A soft plastic tube fitting must be held against the end of a manifold, and this part presses on its flange. The flange is 31.8 mm square, with its lower corners rounded to 15 mm, and stands 0.2 mm above a flat steel leg 52 mm wide. Four M4 screws pass through the leg on a pattern of 42 mm across by 27.5 mm high, centred on the fitting's axis.

Next to the flange the fitting has a round waist, 25 mm in diameter and 1.8 mm long, and then a 27.5 mm neck. One version continues into an elbow body 28 mm square. The flange's lower edge is already held by the leg. Liquid pressure pushes the fitting out with 218 N. Acid vapour is possible, and 200 are needed a year.

A closed hole that fits the waist would pass over neither the flange nor the neck. The part is a fork that slides onto the waist from above: a flat 304 plate of 52 × 40 × 1.5 mm, laser cut and tumbled, with no bends.

The slot is 25.6 mm wide, 0.3 mm clear of the waist on each side, and its closed end is rounded to 12.5 mm to follow it. That leaves 3.1 mm of bearing on the flange at both sides and above; below the axis the side bearing tapers off with the flange's round corners. The open side faces down, where the leg holds the flange.

Because the flange stands 0.2 mm proud, the screws bend the plate slightly and it keeps pressing as the plastic settles. If the two arms carry all 218 N over the 5.1 mm from flange edge to screw, the section through the holes sees 109 × 5.1 / 11.6 = 48 MPa, low for 304.

The part in FreeCAD (millimetres):

```python
"""End retainer, centred on the fitting's axis and drawn upside down: the slot opens toward +Y, which faces down in use."""

import math

import FreeCAD as App
import Part
from FreeCAD import Vector

SCREW_HOLE = 4.5
CUT_PLAY = 0.6
FORK_T = 1.5
FORK_H = 40
SCREW_ROWS = 27.5
WAIST = 25
FORK_SLOT = WAIST + CUT_PLAY
LEG_W = 52
LEG_SCREWS = 42
width = LEG_W
screws = LEG_SCREWS
corner = WAIST / 2

x = width / 2
y = FORK_H / 2
slot_x = FORK_SLOT / 2
slot_y = -FORK_SLOT / 2  # closed end of the slot
arc_x = slot_x - corner
arc_y = slot_y + corner
d = corner * math.sqrt(0.5)

outside = Part.makePolygon([
    Vector(-slot_x, arc_y, 0),
    Vector(-slot_x, y, 0),
    Vector(-x, y, 0),
    Vector(-x, -y, 0),
    Vector(x, -y, 0),
    Vector(x, y, 0),
    Vector(slot_x, y, 0),
    Vector(slot_x, arc_y, 0),
])
slot_end = [
    Part.Arc(Vector(slot_x, arc_y, 0),
             Vector(arc_x + d, arc_y - d, 0),
             Vector(arc_x, slot_y, 0)).toShape(),
    Part.LineSegment(Vector(arc_x, slot_y, 0),
                     Vector(-arc_x, slot_y, 0)).toShape(),
    Part.Arc(Vector(-arc_x, slot_y, 0),
             Vector(-arc_x - d, arc_y - d, 0),
             Vector(-slot_x, arc_y, 0)).toShape(),
]
plate = Part.Face(Part.Wire(outside.Edges + slot_end)).extrude(Vector(0, 0, FORK_T))

holes = [
    Part.makeCylinder(SCREW_HOLE / 2, FORK_T + 2, Vector(sx * screws / 2, sy * SCREW_ROWS / 2, -1))
    for sx in (-1, 1)
    for sy in (-1, 1)
]
plate = plate.cut(holes)

result = plate
Part.show(result)
```
